- Closes the sawn top of a hand truck's upright, so that it can't cut hands or loads.
- Datum: the upright's top end, outer face and mid-depth.
- Upright: a channel 25 mm wide and 35 mm deep, open toward the truck's middle, with a groove 16 mm wide and 4 mm deep down its outer face, whose corners are rounded to 3 mm.
- A 27 mm handle tube rises out of it, axis 20 mm in from the outer face.
- An M6 bolt passes 13 mm below the end. Its 10 mm spacer stands on the groove's floor and carries the bolt's 4 kN. A 12 mm washer on the spacer lies 3 mm outside the outer face and may hold this part.
- Rain, sun and knocks; 16,000 a year.

The cap has to go on sideways, since the handle stands in the way above. So it is open toward the truck's middle, and its top has a slot 28.3 mm wide, and 28.6 mm at the mouth, that slides round the tube.

It is moulded in PP with walls of about 2.7 mm. The PP must be a black grade stabilised against sunlight, since plain PP turns brittle outdoors. The faces draw along the bolt's direction with at least 1° of draft, so the mould needs no side core. Outside it is 42 mm wide; the skirt reaches 23 mm down the upright and the top stands 6 mm above it.

A round boss, 15.4 mm across, fits into the groove and keeps the cap from shifting sideways. The spacer passes through it with up to 0.3 mm a side. The spacer takes the bolt's force, so the plastic isn't squeezed and can't creep loose. The washer overlaps the hole's edge by about 0.8 mm all round, which is enough to catch the cap but not much more.

The model, in CadQuery:

```python
"""Rail cap."""

import cadquery as cq

PLAY = 0.3
DRAFT = 1
FRAME_W = 312
RAIL_W = 25
RAIL_L = 936
RAIL_Z = 14
WEB_T = 4
GROOVE_W = 16
GROOVE_D = 4
CRADLE = 1.5  # depth of a hollow along the web, into which the bolts draw the handle so that it can't rock
RAIL_X = FRAME_W / 2
WEB_X = RAIL_X - GROOVE_D - WEB_T
HANDLE_BOLT_Z = 892
BOLT_PITCH = 45
HANDLE_ZS = [HANDLE_BOLT_Z, HANDLE_BOLT_Z + BOLT_PITCH]
TUBE_D = 27
HANDLE_X = WEB_X + CRADLE - TUBE_D / 2
CAP_W, CAP_X, CAP_SKIRT, CAP_TOP, CAP_R = 42, 3, 23, 6, 6
CAP_SPACER_D = 10  # takes the upper bolt's squeeze off the cap
CAP_WALL = CAP_X - PLAY
CAP_BOLT_Z = HANDLE_ZS[1] - RAIL_Z - RAIL_L


def drafted(width, skirt, top, depth, radius):
    """A prism from the cap's mouth that narrows by the draft angle and ends in a rounded edge, except at the skirt."""
    w, r = width / 2, radius + 1
    return (
        cq.Workplane("YZ", origin=(-RAIL_W, 0, 0))
        .moveTo(-w, -skirt)
        .hLineTo(w)
        .vLineTo(top - r)
        .tangentArcPoint((-r, r))
        .hLineTo(r - w)
        .tangentArcPoint((-r, -r))
        .close()
        .extrude(depth, taper=DRAFT)
        .faces(">X")
        .edges("not <Z")
        .fillet(radius)
    )


def cap_room():
    """What the rail and the handle take up inside a cap."""
    r, corner = TUBE_D / 2 + PLAY, CAP_R - CAP_WALL
    rail = drafted(CAP_W - 2 * CAP_WALL, 2 * CAP_SKIRT, CAP_TOP - CAP_WALL, RAIL_W + PLAY, corner)
    x = HANDLE_X - RAIL_X + r
    handle = (
        cq.Workplane("XY")
        .polyline([(x, r), (-RAIL_W, r + 0.5), (-RAIL_W, -r - 0.5), (x, -r)])
        .close()
        .extrude(2 * CAP_TOP)
        .edges("|Z and >X")
        .fillet(TUBE_D / 2)
    )
    return rail.union(handle)


cap = drafted(CAP_W, CAP_SKIRT, CAP_TOP, RAIL_W + CAP_X, CAP_R).cut(cap_room())

# A boss in the rail's groove, round the spacer of the upper bolt
boss = (
    cq.Workplane("ZY", origin=(CAP_X / 2, 0, CAP_BOLT_Z))
    .circle(GROOVE_W / 2 - PLAY)
    .extrude(GROOVE_D + CAP_X / 2, taper=DRAFT)
    .faces("<X")
    .edges()
    .fillet(1)
)
cap = (
    cap.union(boss)
    .edges(cq.selectors.NearestToPointSelector((PLAY, 0, CAP_BOLT_Z)))
    .fillet(0.8)
)
spacer = (
    cq.Workplane("YZ", origin=(-GROOVE_D, 0, CAP_BOLT_Z))
    .circle(CAP_SPACER_D / 2 + PLAY)
    .extrude(GROOVE_D + CAP_X, taper=DRAFT)
)

result = cap.cut(spacer)
```
